- Joins the two plastic halves of a gearmotor's output shaft, so that they turn as one and stay at a fixed distance.
- Heights along the axis, from the housing's seam: the inboard half's mouth is at 0.45 mm and its seating step at -2.0 mm. The outboard half's mouth is at 5.2 mm and its step at 6.6 mm.
- Beyond the steps each half has at least 4.8 mm of depth. The outboard half's outside narrows to 3.7 mm from 9.6 mm on.
- Between the mouths a loose plastic gear with a 2.65 mm bore turns on it, faster than the shaft.
- Torque up to 0.08 N m, if someone fits a wheel on the inboard end.
- Bending from the road wheel: 67 N mm at the outboard mouth.
- Pressed in by hand press; 40,000 a year.

The bending decides the material. In a 2.5 mm round, 67 N mm makes 44 MPa, turning over with every revolution; soft steel carries that easily, plastic would not for long.

The middle is 2.5 mm wire, 8.6 mm long, exactly the distance between the two seating steps. Its shoulders therefore set how far apart the halves sit, with no measuring. The drawn surface stays as it is, and the loose gear runs on it.

Each end is formed to a 2 mm square, 4.5 mm long, with the corners left round. That leaves 0.85 mm of plastic under the 3.7 mm flats. At 0.08 N m the steel sees about 50 MPa in torsion, and the socket's walls about 25 MPa.

Forty thousand a year suits cold heading: a die forms one square from the wire, the other is trimmed, and nothing is turned. Tapered lead-ins of 0.45 mm let the ends find their sockets. Overall length is 17.6 mm.

CAD program (CadQuery, mm):

```python
"""Output spindle. The first compound gear idles on its round middle. Its square ends key the two shaft ends together,
and its shoulders set their end play. Here z = 0 is the inboard shoulder, which sits at -2.0 mm from the housing's seam; z points outboard."""

import cadquery as cq

SPINDLE_D = 2.5
SQUARE = 2
SQUARE_L = 4.5
SQUARE_LEAD = 0.45
MIDDLE_L = 8.6


def spindle_square(grip=0):
    """Section of the output spindle's ends: four flats on the round wire."""
    return (
        cq.Sketch()
        .circle((SPINDLE_D - grip) / 2)
        .rect(SQUARE - grip, SQUARE - grip, mode="i")
    )


square = spindle_square()
blank = (
    cq.Workplane("XY", origin=(0, 0, -SQUARE_L))
    .circle(SPINDLE_D / 2)
    .extrude(MIDDLE_L + 2 * SQUARE_L)
    .edges("%CIRCLE")
    .chamfer(SQUARE_LEAD)  # lead-ins
)
middle = cq.Workplane("XY").circle(SPINDLE_D / 2).extrude(MIDDLE_L)
spindle = (
    cq.Workplane("XY", origin=(0, 0, -SQUARE_L))
    .placeSketch(square)
    .extrude(MIDDLE_L + 2 * SQUARE_L)
    .union(middle)
    .intersect(blank, clean=True)
)

result = spindle
```
